A track wheel on our small tank robot is made in two halves with a gap for the track's guide horns. You have the half nearer the frame. All depths are inward from the track's outer edge.

The horns end 23.9 mm deep, and the track's bars ride on a 24.5 mm radius. The outer half's spigot comes in with lands of 7.8 mm (15.5 to 18.3 deep) and 7.2 mm (24.7 to 27.5). The wheel turns on a fixed M4 screw, whose shank is smooth only to 39.1 mm deep. An M4 nut's face at 43.2 mm stops the wheel; total end play is 0.3 mm, half of it there.

Expect 27 N on a wheel at about 360 rpm, and a side push of 16 N at the rim when the robot skids round. It runs indoors with some dust. The yearly number is 12,000.

The half has three jobs along one axis: carry the track, hold the other half, and run on the screw. A thin-walled ABS drum, moulded and open toward the outer half, combines them with walls of about 1.5 mm.

The tread runs from 24.2 to 34.5 mm deep at a 24.4 mm radius. That leaves 0.3 mm to the horns, and the rim facing them has a chamfer that guides a stray horn back. The drum's back is coned, from 34.5 mm deep at the tread to 30.5 mm at the hub.

The socket is 0.04 mm tight on the spigot's two lands, so it grips at both ends and keeps the halves in line. The journal is 4.2 mm in bore and 6 mm long, and ends 38.85 mm deep, still on smooth shank. Beyond it the hub opens to 4.8 mm to stay off the thread, and reaches on to 43.05 mm to meet the nut. The wider bore ahead of the journal holds grease.

The model, in build123d:

```python
"""Inner wheel. The wide drum, open toward the narrow disc. Its hub takes that disc's spigot, holds the inner journal, and reaches on to the axle's nut. z = 0 lies on the track's outer edge and +Z points outward, so depths are negative."""

import math
from build123d import *

SHEET = 1.9
DECK_W = 140
PLATE_IN = DECK_W / 2
PLATE_OUT = PLATE_IN + SHEET
TRACK_OUT = 119.5
DRAFT = 1
WALL = 1.5
LEAD = 0.3
PRESS = 0.04
GRIP_L, SEAT_STEP = 2.8, 0.3  # a spigot grips on two lands, of which the one at its tip is a step smaller
WHEEL_R = 24.4
RIM_LEAD, RIM_LEAD_H = 0.6, 1  # along the axis and off the radius: the chamfer on the rim that faces the guide horns
DISH_R = 19.5
DISH_FLAT_R = 9.3
DISH_T = 1.2
HEAD_SEAT = -12.8
CUP_END = HEAD_SEAT - DISH_T
SPIGOT_TOP = CUP_END - WALL
AXLE_BORE, AXLE_CORE, JOURNAL_L = 4.2, 4.8, 6  # a journal in each half of the wheel, and between them a room for silicone grease
SPIGOT_R, SPIGOT_L, HUB_R = 3.9, 12, 4.1
DRUM_RIM, DRUM_BACK, DRUM_CONE = -24.2, -34.5, 4
AXLE_SHANK = 26.5
END_PLAY = 0.3  # set at the outer nut with a feeler; that nut is held while the inner one locks both to the plate
WASHER_T = 1.2
M4_NUT_H = 3.2
HUB_END = PLATE_OUT + WASHER_T + M4_NUT_H + END_PLAY / 2 - TRACK_OUT
AXLE_HEAD = HEAD_SEAT + END_PLAY / 2
JOURNAL_END = AXLE_HEAD - AXLE_SHANK + END_PLAY  # beyond it the hub stands clear of the screw's thread


def lean(height):
    """How far a drafted wall moves over that height."""
    return abs(height) * math.tan(math.radians(DRAFT))


def section(*corners):
    """Half section of a round piece from its corners (r, z), or (r, z, fillet radius)."""
    with BuildSketch(Plane.XZ) as half:
        with BuildLine():
            Polyline([c[:2] for c in corners], close=True)
        make_face()
        for r, z, radius in (c for c in corners if len(c) == 3):
            fillet(half.vertices().sort_by_distance((r, z, 0))[0], radius)
    return half.sketch


def socket(r, top, end):
    """Corners of the socket for the outer half's spigot, from its mouth down."""
    mouth, tip, relief, fall = r - PRESS / 2, r - SEAT_STEP - PRESS / 2, top - end - 2 * GRIP_L, lean(GRIP_L) / 2
    return [(mouth + LEAD, top), (mouth - lean(LEAD) / 2, top - LEAD), (mouth - fall, top - GRIP_L), (mouth - lean(relief), end + GRIP_L + LEAD), (tip, end + GRIP_L), (tip - fall, end)]


root, journal, neck, core = DRUM_BACK + DRUM_CONE, JOURNAL_END + JOURNAL_L, SPIGOT_R + WALL, AXLE_CORE / 2
with BuildPart() as wheel:
    revolve(section(
        *socket(SPIGOT_R, SPIGOT_TOP, SPIGOT_TOP - SPIGOT_L)[::-1], (neck, SPIGOT_TOP), (neck + 0.6 * lean(root - SPIGOT_TOP), root + WALL, 1),
        (DISH_FLAT_R, root + WALL), (DISH_R, DRUM_BACK + WALL), (WHEEL_R - WALL - lean(DRUM_RIM - DRUM_BACK), DRUM_BACK + WALL, 0.6),
        (WHEEL_R - WALL, DRUM_RIM), (WHEEL_R - RIM_LEAD_H, DRUM_RIM), (WHEEL_R, DRUM_RIM - RIM_LEAD),
        (WHEEL_R - lean(DRUM_RIM - DRUM_BACK), DRUM_BACK, 1.5), (DISH_R - 0.3, DRUM_BACK), (DISH_FLAT_R - 0.3, root),
        (HUB_R, root, 1), (HUB_R - lean(HUB_END - root), HUB_END), (core + lean(HUB_END - JOURNAL_END), HUB_END), (core, JOURNAL_END - LEAD),
        (AXLE_BORE / 2, JOURNAL_END), (AXLE_BORE / 2 + lean(JOURNAL_L) / 2, journal),
        (core, journal + LEAD), (core + lean(root - journal), root + WALL / 2)), Axis.Z)

result = wheel.part
```
